- Front end of a servo motor: it centres the motor on a gearbox, carries the shaft's front bearing and keeps gear oil out.
- Datum: the mounting face; "ahead" is toward the gearbox.
- Gearbox: bore 110 H7 with a 2 mm ramp at its mouth. In the tightest mount it narrows to 66 mm at 9 mm ahead. Four M8 screws on a 165 mm circle, at 45°. The mount may be a round well of 194 mm.
- A gear's hub begins 12 mm ahead.
- Bearing 30 x 62 x 16, from 2 mm ahead to 14 mm behind; up to 2.5 kN radially.
- Shaft seal 30 x 47 x 7.
- O-ring 106 x 2.5, which seals in the gearbox bore.
- Housing: begins 12 mm behind, bore 116 mm, four M6 threads on a 134 mm circle, at 45°.
- Up to 80 °C. 900 a year.

Everything here is round and must run true to the shaft, so the piece is turned from 6061-T6 bar. The flange is then milled to 136 mm square, which leaves its corners on a 182 mm circle, inside the well.

The pilot is 109.98 mm across and stops 8 mm ahead, before the gearbox bore narrows. Beyond it a 60 mm nose holds the seal and ends 1 mm short of the gear's hub. The O-ring groove starts 2.4 mm from the face, past the bore's ramp.

The tie screws to the housing go in from the mounting face. Their heads are sunk 6.5 mm, so that the gearbox can lie flat on it.

Warmed by 60 K, the 62 mm seat outgrows the steel ring by 62 x 11e-6 x 60 = 0.04 mm. A light press would come loose, so the seat has 0.03 mm of play and the bearing is bonded in.

CAD program (OpenSCAD, mm):

```openscad
// Front shield. The mounting face is z = 0, and z runs back toward the housing, so that what lies ahead is negative.

$fn = 192;
eps = 0.01;

CLEAR_M6 = 6.6;
CLEAR_M8 = 9;
CAP_HEAD_M6 = 10;  // ISO 4762

RING_SLIP = 0.03;
TRUE = 0.02;  // play of the pilots in the gearbox and in the housing
FLANGE_SQUARE = 136;
FLANGE_ROUND = 182;
FLANGE_THICK = 12;
MOTOR_PILOT = 110;
SHIELD_PILOT = 116;
FRONT_BEARING_AT = -2;
MOTOR_NOSE = -11;
JOURNAL = 30;  // the shaft's diameter in bearing and seal
FRONT_BEARING = [JOURNAL, 62, 16];  // 6206
SHAFT_SEAL = [JOURNAL, 47, 7];
MOTOR_BOLTS = 165;  // bolt circles
TIE_BOLTS = 134;

BACK = 15;       // rear end of the housing pilot
EDGE = 0.5;      // chamfer on the outside corners
LIP_EDGE = 0.4;  // chamfer on the short steps between seal and bearing


// The (radius, z) outline, with a lead-in chamfer on every outside corner.
module half_section() {
    nose = 60 / 2;
    pilot = (MOTOR_PILOT - TRUE) / 2;
    flange = FLANGE_ROUND / 2;
    spigot = (SHIELD_PILOT - TRUE) / 2;
    bearing = (FRONT_BEARING[1] + RING_SLIP) / 2;
    shoulder = 54 / 2;
    lip = 42 / 2;
    seal = SHAFT_SEAL[1] / 2;

    difference() {
        polygon([
            // outside, from the nose back
            [nose - EDGE, MOTOR_NOSE], [nose, MOTOR_NOSE + EDGE],
            [nose, -8],
            [pilot - EDGE, -8], [pilot, -8 + EDGE],
            [pilot, 0],
            [flange - EDGE, 0], [flange, EDGE],
            [flange, FLANGE_THICK - EDGE], [flange - EDGE, FLANGE_THICK],
            [spigot, FLANGE_THICK],
            [spigot, BACK - EDGE], [spigot - EDGE, BACK],
            // inside, from the bearing forward
            [bearing + EDGE, BACK], [bearing, BACK - EDGE],
            [bearing, FRONT_BEARING_AT],
            [shoulder + LIP_EDGE, FRONT_BEARING_AT], [shoulder, FRONT_BEARING_AT - LIP_EDGE],
            [shoulder, -3],
            [lip + LIP_EDGE, -3], [lip, -3 - LIP_EDGE],
            [lip, -4 + LIP_EDGE], [lip + LIP_EDGE, -4],
            [seal, -4],
            [seal, MOTOR_NOSE + EDGE], [seal + EDGE, MOTOR_NOSE]
        ]);
        // O-ring groove
        translate([106 / 2, -5.6])
            square([pilot - 106 / 2 + eps, 3.2]);
    }
}


// Four clearance holes through the flange, with heads sunk from the mounting face.
module clear(bolts, d, head = 0, sink = 0) {
    for (angle = [45 : 90 : 315])
        rotate(angle) translate([bolts / 2, 0, -eps]) {
            cylinder(d = d, h = FLANGE_THICK + 2 * eps);
            if (sink > 0)
                cylinder(d = head, h = sink + eps);
        }
}


module front_shield() {
    difference() {
        intersection() {
            rotate_extrude() half_section();
            cube([FLANGE_SQUARE, FLANGE_SQUARE, 1000], center = true);
        }
        clear(MOTOR_BOLTS, CLEAR_M8);
        clear(TIE_BOLTS, CLEAR_M6, CAP_HEAD_M6 + 1, 6.5);
    }
}


front_shield();
```
